- Pin that joins a toy gripper's crosshead to a push link and slides along a slot in the deck below.
- Datum: the crosshead's outer face; depths run inward.
- It passes four 3 mm sheets: crosshead, link, spacer, deck. With play the stack is 12.8 mm. Link and spacer have 5.3 mm holes; the deck's slot is 5.3 mm wide.
- The crosshead has a 5.3 mm hole crossed by a slot of 1.8 × 7.0 mm. The pin must not turn in it.
- A snap cap closes the far end. Its split pin is 3.1 mm across, 2.2 mm thick and 6 mm long. Two opposite barbs, 1.6 mm long, reach 3.9 mm across near its tip.
- Side load from the link: 13 N.
- Pushed in by a child; the cap must come off again.
- 40,000 a year.

The pin needs a head, a key and a snap socket in one small piece that bends a little, so it is moulded in polypropylene.

The shank is 5 mm across with 0.6° of draft, and 12.8 mm long, so the cap meets its end and never clamps the sheets. The head is 13.5 mm across, 2 mm thick and well rounded. Under it two ribs, 6.6 mm across and 2.6 mm deep, lock into the crosshead's slot.

The socket is 3.2 mm wide with flats 2.4 mm apart, so the cap's pin enters only with its barbs toward the two windows. These are 2.25 × 1.8 mm and need side cores in the mould. The bore runs on to the head, which keeps the wall between about 0.8 and 1.4 mm and avoids sink marks. Between crosshead and link the section is about 13 mm², so 13 N gives a shear of 1.0 MPa. Bending counts for more: from the middle of the link to the middle of the crosshead is 3.2 mm, which makes 42 N·mm, and on a section modulus of about 10 mm³ that is 4 MPa. Polypropylene yields near 30 MPa, so the pin holds.

The part in CadQuery (millimetres):

```python
"""Slide rivet."""

from math import radians, tan
import cadquery as cq

T = 3  # thin MDF
PLAY = 0.2  # room for the cap's pin between the flats, and for each barb along its window
GAP = 0.2  # between plates that move on each other
LAYER = T + GAP
HEAD_D, HEAD_T, HEAD_R = 13.5, 2, 1.4
SHANK_D = 5
SEAT_D = 3.2
PRONG_L = 4.4
PRONG_W = 2.2
SEAT_W = PRONG_W + PLAY  # two flats in the bore let the pin in only with its barbs toward the windows
BARB_L = 1.6
SEAT_L = PRONG_L + BARB_L
EYE_W, EYE_L = 2.25, BARB_L + PLAY  # that window
KEY = (1.4, 6.6, 2.6)  # two ribs under the head key the rivet in its first plate
DRAFT, ROOT_R, CORE_R, MOUTH = 0.6, 0.3, 0.5, 0.25


def turned(points):
    """A solid of revolution about Z through points (radius, z)."""
    return cq.Workplane("XZ").polyline(points).close().revolve(360, (0, 0, 0), (0, 1, 0))


def rivet_head():
    head = turned([(0, -HEAD_T), (HEAD_D / 2 - 0.1, -HEAD_T), (HEAD_D / 2, 0), (0, 0)])
    return head.faces("<Z").edges().fillet(HEAD_R)


plates = 4

length, slope, r, bore = plates * LAYER, tan(radians(DRAFT)), SHANK_D / 2, SEAT_D / 2
seat = length - SEAT_L
core = [(bore, seat), (bore - slope * seat, 0), (0, 0)] if seat > 1 else [(bore, 0), (0, 0)]

flats = (
    cq.Workplane("YZ")
    .polyline([
        (-SEAT_W / 2, length),
        (SEAT_W / 2, length),
        (SEAT_W / 2 - slope * length, 0),
        (-SEAT_W / 2 + slope * length, 0),
    ])
    .close()
    .extrude(SHANK_D, both=True)
)
lead_in = cq.Solid.makeCone(MOUTH, bore + MOUTH, bore, pnt=cq.Vector(0, 0, length - bore))
socket = (
    turned([(0, length), (bore, length), *core])
    .faces("<Z").edges().fillet(CORE_R)
    .intersect(flats)
    .union(cq.Workplane(obj=lead_in))
)

shank = (
    turned([(0, 0), (r, 0), (r - slope * length, length), (0, length)])
    .faces(">Z").edges().fillet(ROOT_R)
)
ribs = (
    cq.Workplane("XY")
    .placeSketch(cq.Sketch().rect(*KEY[:2]).vertices().fillet(ROOT_R))
    .extrude(KEY[2], taper=DRAFT)
)
window = (
    cq.Workplane("YZ", origin=(0, 0, seat + EYE_L / 2))
    .rect(EYE_W, EYE_L)
    .extrude(SHANK_D, both=True)
    .edges("|X").fillet(ROOT_R)
)

result = (
    rivet_head()
    .union(shank)
    .union(ribs)
    # the foot of the ribs and of the shank's +X side
    .edges().filter(
        lambda e: abs(e.Center().z) < 1e-4 and e.Length() < 2 * SHANK_D and e.Center().x > -KEY[0] / 2 - 0.1
    )
    .fillet(MOUTH)
    .cut(socket)
    .cut(window)
)
```
